Design the back cover of a cleaning robot, 4,000 a year. Heights are from the floor; depths run back from the body's centre. The metal frame ends in flat faces at depth 240. Its cross wall, at depth 119 to 122, ends 184 each side at heights 175, 390 and 450. The cover meets side panels at depth 121, a lower guard at height 124, and above it a seam at height 459.5 plus a quarter of the depth. A folding handle of 20 mm tube lies at depth 260, its legs 80 each side, from height 195 to 465. Its two brackets, 28 mm wide and from height 429 to 499, are held to the frame through the cover by M4 screws at heights 437 and 479, and each presses on it with about 1,000 N when the robot is lifted. Two 40 × 60 mm charging plates sit 30 each side at height 255, with M4 screws 44 apart; an 8 mm sleeve passes at each upper one. A 12 mm receiver looks out at height 330. M3 threads wait 55 each side at height 172; M4 screw heads stand 80 each side there. Cleaners splash and knock it.

The cover is wide, curved and seen, and it gets knocked, so I mould it in ABS with a 3 mm wall and paint it. Its back is a flat recess, 204 mm wide, whose wall exactly fills the space from the frame at 240 to a face at 243. The handle's brackets then clamp against the frame with no hollow behind them. If 1,000 N bears on some 20 × 20 mm under a bracket, that is about 2.5 MPa, low for ABS, though creep needs a test.

The recess clears the brackets by 8 mm at each side, and its sides open outward, so the cover leaves a straight two-part mould. All holes run the same way and need no slides. The upper charging holes are 8.2 mm, so the sleeve carries the clamping force and the current past the plastic. The holes over the frame's screw heads are 9 mm. Gaps of 0.6 mm to the neighbours take up moulding spread.

Without ribs, the sides are too limp for knocks. All screws stand within 80 mm of the middle, so each side hangs free for some 180 mm round its corner, and a push of 50 N bends its front edge in by about 15 mm. So each side has three level ribs inside its front edge, at heights 175, 390 and 450; the top one is there because the edge runs on up to 489. They run forward to depth 116 and end 184.5 from the middle, 0.5 mm off the frame's cross wall, which then takes the push. On a contact of 1.2 × 3 mm, 50 N makes about 14 MPa, which ABS bears. The ribs' outer edges slant in toward the front, to pass inside the side panels.

Each rib runs back to the wall, so it leaves the same two-part mould. It grows from 1.2 mm thick in front to 1.8 mm at the back, 60% of the wall, to keep sink marks off the painted face. That is only a quarter of a degree of draft on each face, so the mould must be polished there along the draw.

Midway between the lower two ribs, 215 mm apart, the wall still gives. Taken as a plate held at the corner, 70 mm behind its edge, it bends in by some 7 mm under 50 N. At about 17 MPa it springs back, but this stays the cover's softest spot, and a knock test must show whether it is stiff enough.

The part in CadQuery (millimetres):

```python
"""Rear shell."""

import cadquery as cq

SIDES = (1, -1)
WALL = 3
CLEAR = {3: 3.4, 4: 4.5, 5: 5.5, 6: 6.6}
GLUE = 0.1
SEAM_PLAN = [(46, -234), (115, -221), (170, -195), (185, -131), (198, -26), (204, 77), (194, 164), (143, 228), (55, 260)]
FOOT_PLAN = [(44, -231), (129, -224), (183, -197), (200, -130), (210, -27), (211, 77), (202, 162), (149, 230), (54, 262)]
FOOT_Z, SEAM_Z, SEAM_SLOPE = 131, 459.5, 0.25  # the seam above the cover rises toward the back
SEAM_GAP = 0.6
PANEL_Y = (-30, 121)
PANEL_FOOT = 32
PANEL_PROUD = 8
PANEL_EDGE = 4.5
BEVEL_LOW = 18
BEVEL_HIGH = 26
BACK_Y, BACK_HALF, BACK_TOP = 243, 102, 500  # the recess that the handle folds into
GUARD_Z = (35, 124)
HANDLE_Z = 455
HANDLE_X = 80
CLEVIS_SCREWS = [(s * HANDLE_X, HANDLE_Z + dz) for s in SIDES for dz in (-18, 24)]
BACK_SCREWS, POST_SCREWS = ([(s * x, 172) for s in SIDES] for x in (55, HANDLE_X))
CONTACT_X = 30
CONTACT_Z = 255
CONTACT_PITCH = 44
SLEEVE_D = 8
BEACON_Z = 330
BEACON_D = 12
RIB_Z = (175, 390, 450)  # where the frame's cross wall ends 184 from the middle
RIB_ENDS = ((116, 184.5, 196, 1.2), (200, 184.1, 280, 1.9))  # front and back: y, inner and outer x, thickness


def both(half):
    """A symmetric outline from its +x half."""
    return half + [(-x, y) for x, y in half[::-1]]


def about(middle, size):
    return middle - size / 2, middle + size / 2


def outline(plan):
    """Points round a plan, each with its outward normal."""
    c, out = both(plan), []
    for i in range(len(c)):
        four = [c[(i + k - 1) % len(c)] for k in range(4)]
        for t in (0, 1 / 3, 2 / 3):
            weights = ((1 - t) ** 3, 3 * t**3 - 6 * t * t + 4, -3 * t**3 + 3 * t * t + 3 * t + 1, t**3)
            rates = (-((1 - t) ** 2), 3 * t * t - 4 * t, -3 * t * t + 2 * t + 1, t * t)
            x, y, dx, dy = (sum(w * p[k] for w, p in zip(ws, four)) / 6 for ws in (weights, rates) for k in (0, 1))
            out.append((cq.Vector(x, y, 0), cq.Vector(dy, -dx, 0).normalized()))
    return out


def ring(points, z, slope=0):
    """A smooth closed curve through points, in two halves, laid on a plane that rises along y."""
    n = len(points)
    spot = lambda k: cq.Vector(points[k % n].x, points[k % n].y, z + slope * points[k % n].y)
    way = lambda k: ((spot(k + 1) - spot(k - 1)) * 8 - spot(k + 2) + spot(k - 2)) * (1 / 12)
    spans = (range(n // 2 + 1), range(n // 2, n + 1))
    return cq.Wire.assembleEdges(
        [
            cq.Edge.makeSpline([spot(k) for k in s], tangents=[way(s[0]), way(s[-1])], parameters=[float(k) for k in s], scale=False)
            for s in spans
        ]
    )


def blend(a, b, shares):
    return [(p[0] + (q[0] - p[0]) * t, p[1] + (q[1] - p[1]) * t) for p, q, t in zip(a, b, shares)]


def plan_ring(plan, z, inset=0, slope=0):
    return ring([p - n * inset for p, n in outline(plan)], z, slope)


def seam_z(y):
    return SEAM_Z + SEAM_SLOPE * y


def wall_plan(z, slope=0):
    """The body's plan where a plane cuts its straight sides."""
    shares = [(z + slope * a[1] - FOOT_Z) / (seam_z(b[1]) - FOOT_Z - slope * (b[1] - a[1])) for a, b in zip(FOOT_PLAN, SEAM_PLAN)]
    return blend(FOOT_PLAN, SEAM_PLAN, shares)


def wall_ring(z, inset, slope=0):
    return plan_ring(wall_plan(z, slope), z, inset, slope)


def loft(wires):
    return cq.Solid.makeLoft(wires, True)


def cloak(inset, past=1):
    """The raised surface of side panels and back, bevelled above and below."""
    rows = [(PANEL_FOOT - past - 1, PANEL_EDGE - 0.3 * past, 0), (PANEL_FOOT + BEVEL_LOW, PANEL_PROUD, 0),
            (SEAM_Z - BEVEL_HIGH, PANEL_PROUD, SEAM_SLOPE), (SEAM_Z + past, 1 - 0.3 * past, SEAM_SLOPE)]
    return loft([wall_ring(z, inset - proud, slope) for z, proud, slope in rows])


def back_recess(inset):
    """The handle's recess, or the room round it."""
    y, grow = BACK_Y - inset, inset * 0.8
    ends = [[(s * (BACK_HALF + grow + wide), y + deep, z) for s, z in ((1, 0), (-1, 0), (-1, BACK_TOP + grow + wide / 4), (1, BACK_TOP + grow + wide / 4))] for deep, wide in ((0, 0), (50, 20))]
    return loft([cq.Wire.makePolygon([cq.Vector(*c) for c in e], close=True) for e in ends])


def back_body(inset, past=1):
    return cq.Workplane(obj=cloak(inset, past)).cut(back_recess(inset))


def edge_rib(side, z):
    """A level rib inside a front edge, with draft toward the front. The frame's cross wall stops it when the side is pushed in."""
    ends = [[(side * x, y, z + up) for x, up in ((inner, -t / 2), (outer, -t / 2), (outer, t / 2), (inner, t / 2))] for y, inner, outer, t in RIB_ENDS]
    return loft([cq.Wire.makePolygon([cq.Vector(*c) for c in e], close=True) for e in ends])


def contact_screws():
    return [(s * CONTACT_X, z) for s in SIDES for z in about(CONTACT_Z, CONTACT_PITCH)]


def holes(places, d):
    """Round cutters through the recess's wall."""
    return cq.Workplane("XZ", origin=(0, BACK_Y, 0)).pushPoints(places).circle(d / 2).extrude(WALL)


ribs = cq.Workplane(obj=cq.Compound.makeCompound([edge_rib(s, z) for s in SIDES for z in RIB_Z]))
ribs = ribs.intersect(cq.Workplane(obj=cloak(WALL / 2, 3)))  # they end inside the wall

front, low = PANEL_Y[1] + SEAM_GAP, GUARD_Z[1] + SEAM_GAP
p = (
    cq.Workplane("YZ")
    .polyline([(front, low), (300, low), (300, seam_z(300) - SEAM_GAP), (front, seam_z(front) - SEAM_GAP)])
    .close()
    .extrude(250, both=True)
    .intersect(back_body(0))
    .cut(back_body(WALL, 3))
    .union(ribs)
)
for places, d in (
    (CLEVIS_SCREWS + contact_screws()[::2], CLEAR[4]),
    (contact_screws()[1::2], SLEEVE_D + 0.2),
    (BACK_SCREWS, CLEAR[3]),
    (POST_SCREWS, 9),
    ([(0, BEACON_Z)], BEACON_D + GLUE),
):
    p = p.cut(holes(places, d))

result = p
```
